We need the body of a bench robot's base, 1,200 a year. Measure from the shoulder axis and the bench.

- Bench: four M8 bolts at 60 mm either side, 30 mm in front and 105 mm behind.
- Above: a top plate, 100 mm wide, from 45 mm in front to 120 mm behind, its underside at 189 mm. It has six M5 screws, 35 mm in front and 37.5 and 110 mm behind, and two 4 mm dowels, 75 mm behind, all 42.5 mm either side.
- Ends: flat plates, each with four M4 screws 42.5 mm either side, at 30 and 174 mm height.
- Inside: a motor on a 68 mm wide flange hangs from the top plate down to 83 mm. A connector bracket and an earth terminal screw to the floor with M4; a second earth screw goes outside at the rear. The bracket's two screws are 20 mm either side, 20 mm behind.

At full swing the arm pulls sideways with 385 N, 270 mm above the bench, and twists the base with 56 N m. Indoors, dry. The foot may cover 160 × 200 mm.

The section is the same from front to rear, so I extrude it as a U with feet in 6063, saw it to 165 mm, and mill only the mating faces and holes. At 1,200 a year that is about 200 m of profile, which carries a die.

The walls are 14 mm thick and leave 72 mm inside for the 68 mm flange. Each takes half the 385 N over 177 mm of free height: 192×177³/(12×69,000×37,700) ≈ 0.03 mm of sway with the ends held square. A 7 mm wall would sway eight times as far and leave only 1 mm of metal beside the M5 threads in its top edge.

The floor is 12 mm thick and runs out to feet 140 mm wide, so the M8 heads stand outside the walls, within reach of a key. Outside, the walls thicken by 2 mm toward the foot. The dowel holes are 0.02 mm tight, so the dowels stay in the body when the top plate comes off.

In one place I depart from the brief: the upper M4 holes of the ends are at 170 mm, not 174. At the four corners the M5 holes, 13.6 mm deep with their cores, come down to 175.4 mm. M4 holes at 174 mm would run 0.6 mm into them, where a drill or tap can catch; at 170 mm, 3.4 mm of metal is left between. I ask the designer of the end plates to bring the upper holes of both down by the same 4 mm, as plates drilled at 174 mm won't go on.

The model, in FreeCAD:

```python
"""Base body."""

import FreeCAD as App
import Part
from FreeCAD import Vector

FIT = 0.02
LEAD_IN = 0.5
PITCH = {3: 0.5, 4: 0.7, 5: 0.8, 6: 1, 8: 1.25, 10: 1.5}
CLEAR = {3: 3.4, 4: 4.5, 5: 5.5, 6: 6.6, 8: 9, 10: 11}
DOWEL = 4
DOWEL_DEPTH = 7


def pairs(x, ys):
    return [(side * x, y) for y in ys for side in (1, -1)]


BASE_WIDE, BASE_FRONT, BASE_REAR, BASE_WALL, BASE_Z = 100, 45, -120, 14, 204
FOOT_WIDE, FOOT_HIGH, FLARE, FLARE_Z, FLOOR_BEVEL = 140, 12, 2, 77, 1.5
FOOT_HOLES = pairs(60, (30, -105))  # four M8, 120 x 135
TOP_THICK = 15
BODY_Z = BASE_Z - TOP_THICK
WALL_X = 42.5
TOP_SCREWS, TOP_DOWELS = pairs(WALL_X, (35, -37.5, -110)), pairs(WALL_X, (-75,))
TOP_TAP = 12
PANEL_SCREWS = pairs(WALL_X, (170, 30))  # the upper ones pass below the top screws' cores
PANEL_TAP = 9
BASE_EARTH = (-15, -105)
FOOT_EARTH, FOOT_EARTH_TAP = (65.5, 6), 7
SHELF_SCREWS = pairs(20, (-20,))  # the connector bracket
DOWN, FORWARD, BACK = Vector(0, 0, -1), Vector(0, 1, 0), Vector(0, -1, 0)


def over(points, z):
    """Places on a face that looks up."""
    return [Vector(x, y, z) for x, y in points]


def hole(d, depth, place, into=DOWN):
    return Part.makeCylinder(d / 2, depth, place, into)


def seat(d, depth, place):
    """A bore with its lead-in."""
    return [
        Part.makeCone(d / 2 + LEAD_IN, d / 2, LEAD_IN, place, DOWN),
        hole(d, depth - LEAD_IN, place + DOWN * LEAD_IN),
    ]


def tapped(d, depth, place, into=DOWN):
    """A blind thread, its core drilled two pitches deeper."""
    return [
        hole(d, depth, place, into),
        hole(d - PITCH[d], depth + 2 * PITCH[d], place, into),
    ]


def body_section():
    """The extruded U with its feet, as (x, z)."""
    half, inside = BASE_WIDE / 2, BASE_WIDE / 2 - BASE_WALL
    right = [
        (FOOT_WIDE / 2, 0),
        (FOOT_WIDE / 2, FOOT_HIGH),
        (half + FLARE, FOOT_HIGH),
        (half, FLARE_Z),
        (half, BODY_Z),
        (inside, BODY_Z),
        (inside, FOOT_HIGH + FLOOR_BEVEL),
        (inside - FLOOR_BEVEL, FOOT_HIGH),
    ]
    return right + [(-x, z) for x, z in reversed(right)]


points = [Vector(x, BASE_FRONT, z) for x, z in body_section()]
section = Part.Face(Part.makePolygon(points + points[:1]))
body = section.extrude(Vector(0, BASE_REAR - BASE_FRONT, 0))

holes = []
for place in over(FOOT_HOLES, FOOT_HIGH):
    holes.append(hole(CLEAR[8], FOOT_HIGH, place))
for place in over(SHELF_SCREWS + [BASE_EARTH], FOOT_HIGH):
    holes.append(hole(4, FOOT_HIGH, place))
for place in over(TOP_SCREWS, BODY_Z):
    holes += tapped(5, TOP_TAP, place)
for place in over(TOP_DOWELS, BODY_Z):
    holes += seat(DOWEL - FIT, DOWEL_DEPTH, place)
for x, z in PANEL_SCREWS:
    for y, into in ((BASE_FRONT, BACK), (BASE_REAR, FORWARD)):
        holes += tapped(4, PANEL_TAP, Vector(x, y, z), into)
holes += tapped(4, FOOT_EARTH_TAP, Vector(FOOT_EARTH[0], BASE_REAR, FOOT_EARTH[1]), FORWARD)

result = body.cut(holes).removeSplitter()
Part.show(result)
```
